- Closes the gear room of a steering servo, holds it in the car and supports the output shaft.
- Datum: centre of the servo's underside, z up; axes on y = 0.
- Shell below: 40 x 20, seam z 25, lip 38.9 x 18.9 x 0.8, posts at z 25.8. Four 2 mm tapping screws at (±17.7, ±7.7) end at z 31.8.
- Chassis: mounting face z 27.3; M3 screws or bushes on 48.5 x 9.8; opening 41 x 20.5.
- Bearing 6 x 10 x 3: x 9.9, from z 34.1. Horn turns above z 38.
- Pins, 1.5 mm: x -1.2 and -10.5, tops z 35.6; gears below them, 15.1 and 5.4 across at the top, end at z 33.75.
- Output wheel: 17.5 across, up to z 30.5; its lug, 2.6 wide, reaches radius 7.4 and z 33.1, and must stop at ±90° from +x.
- Label: 9.8 x 16, on top.
- Loads: 75 N sideways at z 42, 142 N at the bearing, 0.75 N·m on a stop.
- 200,000 a year, dusty.

The car's pull reaches the chassis through this cover, so tabs and bearing seat belong in one piece. It is moulded in PA6-GF30 with walls of about 1.1 mm, parted at the tabs' underside.

The side load acts 14.7 mm above the mounting face. Shared by two tabs, it twists each with 75 x 14.7 / 2 = 551 N·mm. A root of 17.6 x 2.4 mm then sees about 18 MPa. The 4.4 mm holes open to the tab ends through 2.5 mm slots, and small gussets join the tabs to the walls.

Twelve crush ribs grip the bearing, so the seat needs no fine tolerance. A relief keeps the shoulder off its inner ring. A rib joins the bearing's boss to both pin bosses.

Each stop is a U of 1 mm ribs on a side wall, which is stiffer than a single rib and avoids a thick lump. At about 6.4 mm radius it takes 0.75 / 0.0064 = 117 N. The screws get nearly 6 mm of thread.

The part in CadQuery (millimetres):

```python
"""Top cover."""

import math
import cadquery as cq

LENGTH, WIDTH, CORNER_R = 40, 20, 1.3
WALL = 1.2
DRAFT, COVER_DRAFT = 0.5, 1.5
ROOT_R = 0.3  # inside corners of the mouldings
UPPER_SEAM = 25
SEAM_GAP = 0.1
LIP, LIP_H, LIP_PLAY, LEAD_IN = 0.55, 0.8, 0.05, 0.3  # the lips stand back from the outside by LIP
CRUSH_R, CRUSH_H, CRUSH_RIBS = 0.3, 0.1, 12  # ribs that make a moulded fit tight: half of their height is crushed
SCREW_X, SCREW_Y = 17.7, 7.7
SCREW_PILOT = 1.75
POST_R = 2.1
PILOT_ENDS = {-1: 32.8, 1: 34.6}  # the posts are cored up to the roof at each end
SHOULDER_Z, RIDGE_Z, TOP_Z, BOSS_Z = 34, 36.7, 37, 38
ROOF_END_X, ROOF_END_Z, ROOF_R = 18, 34.8, 0.5
PLATEAU_FOOT_X, PLATEAU_X0, PLATEAU_X1, PLATEAU_W, PLATEAU_BLEND_R = -18, -15.4, -2, 17.8, 1
PLATE_X0, PLATE_X1, PLATE_W, PLATE_R = -0.9, 17.7, 18.2, 0.8
PAD_R = 2  # the pad lies over the seat of the middle pin
BOSS_FOOT_D, BOSS_TOP_D, BOSS_EDGE_R, SHAFT_HOLE = 12.5, 11, 0.5, 6.2
RECESS_X, RECESS_L, RECESS_W, RECESS_DEPTH = -9.05, 11.3, 16.5, 0.2
TAB_Z, TAB_T, TAB_SPAN, TAB_W, TAB_R, TAB_EDGE_R = 27.3, 2.4, 53.8, 17.6, 1.5, 0.3
HOLE_PITCH_X, HOLE_PITCH_Y, HOLE_D, SLOT_W = 48.5, 9.8, 4.4, 2.5
GUSSET_W, GUSSET_H, GUSSET_FLAT, GUSSET_L = 1.6, 1.1, 2.1, 4.3
COVER_WALL, CEILING_Z, VAULT_W = 1.1, 35.6, 15.6
PIN_BOSS_Z, PIN_BOSS_D, RIB_T = 33.9, 3.6, 0.9
SEAT_Z = 34.1  # the bearing and its boss lie higher than the thrust face of gear 3
STOP_L, STOP_T, STOP_Y, STOP_Z = 3.6, 1, 5.4, 31  # each stop is a U of ribs on the side wall
STAGE_2_CENTRES = 9.3
STAGE_4_CENTRES, STAGE_4_WHEEL_TIP_D = 11.1, 17.5
TIP_ROOM = 0.3
OUTPUT_X = 9.9
MIDDLE_X = OUTPUT_X - STAGE_4_CENTRES
END_X = MIDDLE_X - STAGE_2_CENTRES
PIN_D = 1.5
PIN_TOP = 35.6
FACE_GAP = 0.25
GEAR_1_Z = 22.2
GEAR_1_FACE = 1
GEAR_2_FACE = 1.8
GEAR_2_Z = GEAR_1_Z + GEAR_1_FACE + FACE_GAP
OUTPUT_Z = GEAR_2_Z + GEAR_2_FACE + FACE_GAP  # gear 3 runs on the end of gear 1
LUG_W = 2.6
BEARING_D = 10
BEARING_W = 3
RING_RELIEF_D, RING_RELIEF_H = 8.4, 0.1  # a shoulder touches one ring only


def at(x, y, z):
    """Level workplane with its origin at a point."""
    return cq.Workplane("XY", origin=(x, y, z))


def across(half_width):
    """Workplane for a side view, from which 2 * half_width of extrusion is centred on the part."""
    return cq.Workplane("XZ", origin=(0, half_width, 0))


def rounded(length, width, r):
    """Rectangle with round corners."""
    return cq.Sketch().rect(length, width).vertices().fillet(r).reset()


def circles_at(part, z, d):
    """The round edges of diameter d at height z."""
    return part.edges("%CIRCLE").filter(
        lambda e: abs(e.Center().z - z) < 1e-3 and abs(2 * e.radius() - d) < 0.2 and e.IsClosed()
    )


def room(z, length, width, depth):
    """The hollow of a shell from its mouth at z, between its walls and its four corner posts."""
    x, y, post_x, post_y = length / 2, width / 2, SCREW_X - POST_R, SCREW_Y - POST_R
    half = [(x, -post_y), (x, post_y), (post_x, post_y), (post_x, y), (-post_x, y), (-post_x, post_y)]
    plan = (
        cq.Sketch()
        .polygon([*half, *[(-u, -v) for u, v in half], half[0]])
        .vertices("not(<X or >X or <Y or >Y)")
        .fillet(POST_R)
        .reset()
        .vertices("<X or >X or <Y or >Y")
        .fillet(2 * ROOT_R)
        .reset()
    )
    return at(0, 0, z).placeSketch(plan).extrude(depth, taper=DRAFT)


def bearing_seat():
    """The room of a bearing that is pressed in upward from z = 0, to a shoulder for its outer ring."""
    radius = (BEARING_D + CRUSH_H) / 2
    ribs = (
        cq.Workplane("XY")
        .polarArray(radius + CRUSH_R - CRUSH_H, 180 / CRUSH_RIBS, 360, CRUSH_RIBS)
        .circle(CRUSH_R)
        .extrude(BEARING_W)
    )
    return (
        cq.Workplane("XY")
        .circle(radius)
        .extrude(BEARING_W)
        .cut(ribs)
        .union(cq.Solid.makeCone(BEARING_D / 2 + LEAD_IN, BEARING_D / 2 - LEAD_IN, 2 * LEAD_IN))
        .union(cq.Workplane("XY").circle(RING_RELIEF_D / 2).extrude(BEARING_W + RING_RELIEF_H))
    )


def wheel_room():
    """Walls and posts are thinned beside the output wheel."""
    return (
        at(OUTPUT_X, 0, OUTPUT_Z - FACE_GAP)
        .circle(STAGE_4_WHEEL_TIP_D / 2 + TIP_ROOM)
        .extrude(STOP_Z - OUTPUT_Z + FACE_GAP, taper=DRAFT)
    )


def label_plateau():
    """The raised field of the label, with its steep end, which is blended into the roof."""
    base_z, toe_x = SHOULDER_Z - COVER_WALL, PLATEAU_FOOT_X - PLATEAU_BLEND_R
    roof = (RIDGE_Z - SHOULDER_Z) / (PLATEAU_X1 + LENGTH / 2)
    steep = (TOP_Z - SHOULDER_Z) / (PLATEAU_X0 - PLATEAU_FOOT_X)
    sunk_z = SHOULDER_Z - 0.02  # the blend runs out just under the roof
    run = (sunk_z - SHOULDER_Z + roof * (PLATEAU_FOOT_X + LENGTH / 2)) / (steep - roof)
    bend_x, bend_z = PLATEAU_FOOT_X + run, SHOULDER_Z + steep * run
    field = (
        cq.Sketch()
        .rect(PLATEAU_X1 - toe_x + 0.3, PLATEAU_W + 0.3)
        .vertices(">X")
        .fillet(PLATE_R)
        .reset()
    )
    side = (
        across(WIDTH)
        .polyline([(-LENGTH / 2, sunk_z), (bend_x, bend_z), (PLATEAU_X0, TOP_Z), (-LENGTH / 2, TOP_Z)])
        .close()
        .extrude(2 * WIDTH)
        .edges(cq.selectors.NearestToPointSelector((bend_x, 0, bend_z)))
        .fillet(PLATEAU_BLEND_R)
    )
    slope_centre = ((PLATEAU_FOOT_X + PLATEAU_X0) / 2, 0, (SHOULDER_Z + TOP_Z) / 2)
    return (
        at((toe_x + PLATEAU_X1) / 2, 0, base_z)
        .placeSketch(field)
        .extrude(TOP_Z - base_z, taper=2)
        .cut(side)
        .faces(cq.selectors.NearestToPointSelector(slope_centre))
        .edges("not <Z")
        .fillet(ROOF_R)
    )


def gussets():
    """The small ribs on the tabs, as one bar."""
    top, foot, knee = TAB_Z + TAB_T, LENGTH / 2 + GUSSET_L, LENGTH / 2 + GUSSET_FLAT
    half = [(foot + GUSSET_L - GUSSET_FLAT, top - GUSSET_H), (knee, top + GUSSET_H)]
    return (
        across(GUSSET_W / 2)
        .polyline([*half, *[(-x, z) for x, z in half[::-1]]])
        .close()
        .extrude(GUSSET_W)
        .edges("|Y and >Z")
        .fillet(1)
        .faces("|Y")
        .edges("not <Z")
        .fillet(TAB_EDGE_R)
    )


def mounting_tabs():
    """Both tabs as one bar, with the open holes and the gussets."""
    top = TAB_Z + TAB_T
    tabs = (
        at(0, 0, TAB_Z)
        .placeSketch(rounded(TAB_SPAN, TAB_W, TAB_R))
        .extrude(TAB_T, taper=1)
        .faces(">Z")
        .edges()
        .fillet(TAB_EDGE_R)
    )
    holes = at(0, 0, top).rarray(HOLE_PITCH_X, HOLE_PITCH_Y, 2, 2).circle(HOLE_D / 2).extrude(-TAB_T, taper=DRAFT)
    slots = at(0, 0, top).rarray(TAB_SPAN, HOLE_PITCH_Y, 2, 2).rect(HOLE_D, SLOT_W).extrude(-TAB_T, taper=DRAFT)
    # the blend into the end walls
    blend_x = LENGTH / 2 - TAB_T * math.tan(math.radians(COVER_DRAFT)) + ROOT_R
    blend_y = TAB_W / 2 - TAB_EDGE_R - 0.1
    rounds = (
        across(blend_y)
        .pushPoints([(-blend_x, top + ROOT_R), (blend_x, top + ROOT_R)])
        .circle(ROOT_R + 0.02)
        .extrude(2 * blend_y)
    )
    blend = at(0, 0, top).box(2 * blend_x, 2 * blend_y, ROOT_R, centered=(True, True, False)).cut(rounds)
    return tabs.cut(holes).cut(slots).union(blend).union(gussets())


def gear_room():
    """The hollow of the top cover: it follows the roof, and rises higher under the label."""
    floor = UPPER_SEAM + LIP_H
    slopes = (
        across(WIDTH)
        .polyline([(-LENGTH / 2, SHOULDER_Z - COVER_WALL), (PLATEAU_X1, CEILING_Z), (-LENGTH / 2, CEILING_Z)])
        .close()
        .polyline([(LENGTH / 2, ROOF_END_Z - 1.6), (LENGTH / 2, CEILING_Z), (ROOF_END_X - 0.5, CEILING_Z)])
        .close()
        .extrude(2 * WIDTH)
    )
    vault = (
        at((PLATEAU_X0 + 0.8) / 2, 0, SHOULDER_Z - COVER_WALL)
        .placeSketch(rounded(-PLATEAU_X0 - 0.8, VAULT_W, 0.5))
        .extrude(CEILING_Z - SHOULDER_Z + COVER_WALL, taper=DRAFT)
    )
    hollow = room(floor, LENGTH - 2 * COVER_WALL, WIDTH - 2 * COVER_WALL, CEILING_Z - floor)
    return hollow.cut(slopes).union(vault)


def stop():
    """The stop on the side wall at +y."""
    stop_w = (WIDTH - COVER_WALL) / 2 - STOP_Y
    x, y = OUTPUT_X - (LUG_W + STOP_L) / 2, STOP_Y + stop_w / 2
    gap = (
        at(x, y + STOP_T, CEILING_Z)
        .placeSketch(rounded(STOP_L - 2 * STOP_T, stop_w, ROOT_R))
        .extrude(STOP_Z - CEILING_Z, taper=-DRAFT)
    )
    return at(x, y, CEILING_Z).rect(STOP_L, stop_w).extrude(STOP_Z - CEILING_Z, taper=DRAFT).cut(gap)


# walls, and the roof that falls toward both ends
roof_slopes = (
    across(WIDTH)
    .polyline([(-LENGTH / 2, SHOULDER_Z), (PLATEAU_X1, RIDGE_Z), (-LENGTH / 2, RIDGE_Z)])
    .close()
    .polyline([(LENGTH / 2, ROOF_END_Z), (LENGTH / 2, RIDGE_Z), (ROOF_END_X, RIDGE_Z)])
    .close()
    .extrude(2 * WIDTH)
)
cover = (
    at(0, 0, TAB_Z)
    .placeSketch(rounded(LENGTH, WIDTH, CORNER_R))
    .extrude(RIDGE_Z - TAB_Z, taper=COVER_DRAFT)
    .cut(roof_slopes)
)
# the rim of the roof is rounded, its two ridges stay sharp
cover = (
    cover.edges()
    .filter(
        lambda e: e.BoundingBox().zmin > TAB_Z + 1
        and (abs(e.Center().y) > 1 or abs(e.Center().x) > ROOF_END_X + 1)
    )
    .fillet(ROOF_R)
)
skirt = (
    at(0, 0, TAB_Z)
    .placeSketch(rounded(LENGTH, WIDTH, CORNER_R))
    .extrude(UPPER_SEAM + SEAM_GAP - TAB_Z, taper=DRAFT)
)
cover = cover.union(skirt).union(mounting_tabs())

# label field with its half-round pad, and the plate round the shaft
plate_t = TOP_Z - CEILING_Z
plate = (
    at((PLATE_X0 + PLATE_X1) / 2, 0, CEILING_Z)
    .placeSketch(rounded(PLATE_X1 - PLATE_X0, PLATE_W, PLATE_R))
    .extrude(plate_t)
    .cut(at(PLATEAU_X1, 0, CEILING_Z).circle(PAD_R + PLATE_X0 - PLATEAU_X1).extrude(plate_t))
    .union(at(PLATEAU_X1, 0, CEILING_Z).circle(PAD_R).extrude(plate_t))
)
recess = at(RECESS_X, 0, TOP_Z - RECESS_DEPTH).box(RECESS_L, RECESS_W, RECESS_DEPTH, centered=(True, True, False))
boss = cq.Solid.makeCone(BOSS_FOOT_D / 2, BOSS_TOP_D / 2, BOSS_Z - TOP_Z, cq.Vector(OUTPUT_X, 0, TOP_Z))
cover = cover.union(label_plateau()).union(plate).cut(recess).union(boss)
cover = (
    circles_at(cover, BOSS_Z, BOSS_TOP_D)
    .add(circles_at(cover, TOP_Z, BOSS_FOOT_D))
    .fillet(BOSS_EDGE_R)
)

# inside: gear room, rebate, seats for the bearing and the pins, stops
rebate = (
    at(0, 0, UPPER_SEAM)
    .placeSketch(rounded(LENGTH - 2 * (LIP - LIP_PLAY), WIDTH - 2 * (LIP - LIP_PLAY), CORNER_R - LIP))
    .extrude(LIP_H)
)
cover = cover.cut(gear_room()).cut(wheel_room()).cut(rebate)

bearing_boss = at(OUTPUT_X, 0, CEILING_Z).circle(BEARING_D / 2 + WALL).extrude(SEAT_Z - CEILING_Z, taper=1)
pin_bosses = (
    at(0, 0, CEILING_Z)
    .pushPoints([(MIDDLE_X, 0), (END_X, 0)])
    .circle(PIN_BOSS_D / 2)
    .extrude(PIN_BOSS_Z - CEILING_Z, taper=1)
)
rib = at((END_X + OUTPUT_X) / 2, 0, SEAT_Z + 0.2).box(
    OUTPUT_X - END_X, RIB_T, CEILING_Z - SEAT_Z - 0.2, centered=(True, True, False)
)
cover = cover.union(bearing_boss).union(pin_bosses).union(rib).union(stop()).union(stop().mirror("XZ"))

pin_holes = (
    at(0, 0, PIN_BOSS_Z)
    .pushPoints([(MIDDLE_X, 0), (END_X, 0)])
    .circle(PIN_D / 2)
    .extrude(PIN_TOP + FACE_GAP - PIN_BOSS_Z)
)
cover = (
    cover.cut(bearing_seat().translate((OUTPUT_X, 0, SEAT_Z)))
    .cut(at(OUTPUT_X, 0, SEAT_Z).circle(SHAFT_HOLE / 2).extrude(BOSS_Z - SEAT_Z))
    .cut(pin_holes)
)
for side, end in PILOT_ENDS.items():
    depth = end - UPPER_SEAM - LIP_H
    for y in (-SCREW_Y, SCREW_Y):
        mouth = cq.Vector(side * SCREW_X, y, UPPER_SEAM + LIP_H)
        cover = cover.cut(
            cq.Solid.makeCone(SCREW_PILOT / 2, SCREW_PILOT / 2 - depth * math.tan(math.radians(DRAFT)), depth, mouth)
        ).cut(cq.Solid.makeCone(SCREW_PILOT / 2 + LEAD_IN, SCREW_PILOT / 4, LEAD_IN + SCREW_PILOT / 4, mouth))
cover = circles_at(cover, PIN_BOSS_Z, PIN_D).chamfer(LEAD_IN)

result = cover
```
